Inside a welding crawler's housing, this bracket holds the travel motor, 36 mm across and 430 g, and lets the belt be tensioned by moving the motor 1 mm up or down. The datum is the point where the motor's axis meets its front face: the face has a 22 mm pilot and four M3 threads on a 28 mm circle at 45°, the pulley begins 7 mm in front, and the belt pulls straight down with up to 150 N. The housing's floor is 36.8 mm below and its side wall 45 mm to one side, with M4 holes through the wall 28.8 mm below the axis, 12 mm behind the face and 22 mm in front of it; the lid, 5 to 11 mm below the axis, drops over the bracket with an opening 40 mm wide, and 200 are needed a year.

The bracket is milled from one piece of 6061, so motor face and wall face stay square. Its upright web is 5 mm thick, which leaves 2 mm before the pulley for low M3 heads. Round the motor it is 38 mm wide and passes the 40 mm opening.

A foot 46 mm long, 15 mm high and 9 mm thick lies on the wall, with two M4 threads 34 mm apart on either side of the web.

Pilot hole and screw holes are slots that allow 1 mm each way. The metal between them would run out to a feather edge, so each screw slot opens into the pilot's slot at its full width.

At the foot the web is 15 mm deep. The belt's 150 N acts 36 mm away, and 5,400/187 gives 29 MPa, low for this alloy.

The model, in build123d:

```python
"""Motor mount, in the housing's coordinates.

The motor's axis meets its front face at X 30, Y 0, Z 104.8; X points forward out of that face, Z up, and the side wall lies toward -Y.
"""

from math import cos, radians, sin, sqrt
from build123d import *

CLEARANCE = {3: 3.4, 4: 4.5, 5: 5.5, 6: 6.6, 8: 9}
SLEEVE_D = 426
BODY_Y = 56
FLOOR = 68
WALL = 11
WHEEL_D = 63
AXLE_X = 70
AXLE_Z = sqrt(((SLEEVE_D + WHEEL_D) / 2) ** 2 - AXLE_X**2) - SLEEVE_D / 2
MODULE = 1
TEETH = 40
WORM_D = 16
CENTRES = (TEETH * MODULE + WORM_D) / 2
WORM_Z = AXLE_Z + CENTRES
PULLEY_TEETH = 16
BELT_PITCH = 3
BELT_L = 159
MOTOR_Z = WORM_Z + (BELT_L - PULLEY_TEETH * BELT_PITCH) / 2
MOTOR_X = 30
MOTOR_PILOT = 22
MOTOR_PCD = 28
MOTOR_SCREWS = [(MOTOR_PCD / 2 * cos(radians(a)), MOTOR_PCD / 2 * sin(radians(a))) for a in (45, 135, 225, 315)]
MOUNT_T, MOUNT_R, MOUNT_FOOT, MOUNT_ADJUST = 5, 19, (12, 58, 9, 15), 1
MOUNT_SCREWS = [(18, 76), (52, 76)]
FACING = {"+Z": (0, 0, 0), "-Z": (180, 0, 0), "+X": (0, 90, 0), "-X": (0, -90, 0), "+Y": (-90, 0, 0), "-Y": (90, 0, 0)}
DOWN = (Align.CENTER, Align.CENTER, Align.MAX)


def on(face, level, points=((0, 0),)):
    """Places on the face that looks that way; each point gives the other two coordinates."""
    k = "XYZ".index(face[1])
    return [Location((*p[:k], level, *p[k:]), FACING[face]) for p in points]


def block(x0, x1, y0, y1, z0, z1, mode=Mode.ADD):
    with Locations((x0, y0, z0)):
        Box(x1 - x0, y1 - y0, z1 - z0, align=Align.MIN, mode=mode)


def panel(x0, x1, y0, y1, r=0, mode=Mode.ADD):
    with Locations(((x0 + x1) / 2, (y0 + y1) / 2)):
        RectangleRounded(x1 - x0, y1 - y0, r, mode=mode) if r else Rectangle(x1 - x0, y1 - y0, mode=mode)


def corners(sketch, *points):
    return [sketch.vertices().sort_by_distance((*p, 0))[0] for p in points]


def drill(places, d, depth):
    with Locations(*places):
        Cylinder(d / 2, depth, align=DOWN, mode=Mode.SUBTRACT)


x0, x1, depth, height = MOUNT_FOOT
wall = WALL - BODY_Y
with BuildPart() as mount:
    with BuildSketch(Plane.YZ.offset(MOTOR_X)) as web:
        panel(wall, MOUNT_R, FLOOR, FLOOR + height)
        panel(-MOUNT_R, MOUNT_R, FLOOR, MOTOR_Z)
        with Locations((0, MOTOR_Z)):
            Circle(MOUNT_R)
            SlotCenterToCenter(2 * MOUNT_ADJUST, MOTOR_PILOT, rotation=90, mode=Mode.SUBTRACT)
            with Locations(*MOTOR_SCREWS):  # the slots tension the belt
                SlotCenterToCenter(2 * MOUNT_ADJUST, CLEARANCE[3], rotation=90, mode=Mode.SUBTRACT)
            for y, z in MOTOR_SCREWS[:2]:  # each opens into the pilot's slot at its full width
                SlotCenterPoint((0, 0), (y, z - MOUNT_ADJUST), CLEARANCE[3], mode=Mode.SUBTRACT)
        fillet(corners(web, (-MOUNT_R, FLOOR + height)), 7)
    extrude(amount=MOUNT_T)
    block(x0, x1, wall, wall + depth, FLOOR, FLOOR + height)
    drill(on("-Y", wall, MOUNT_SCREWS), 4, depth)

result = mount.part
```
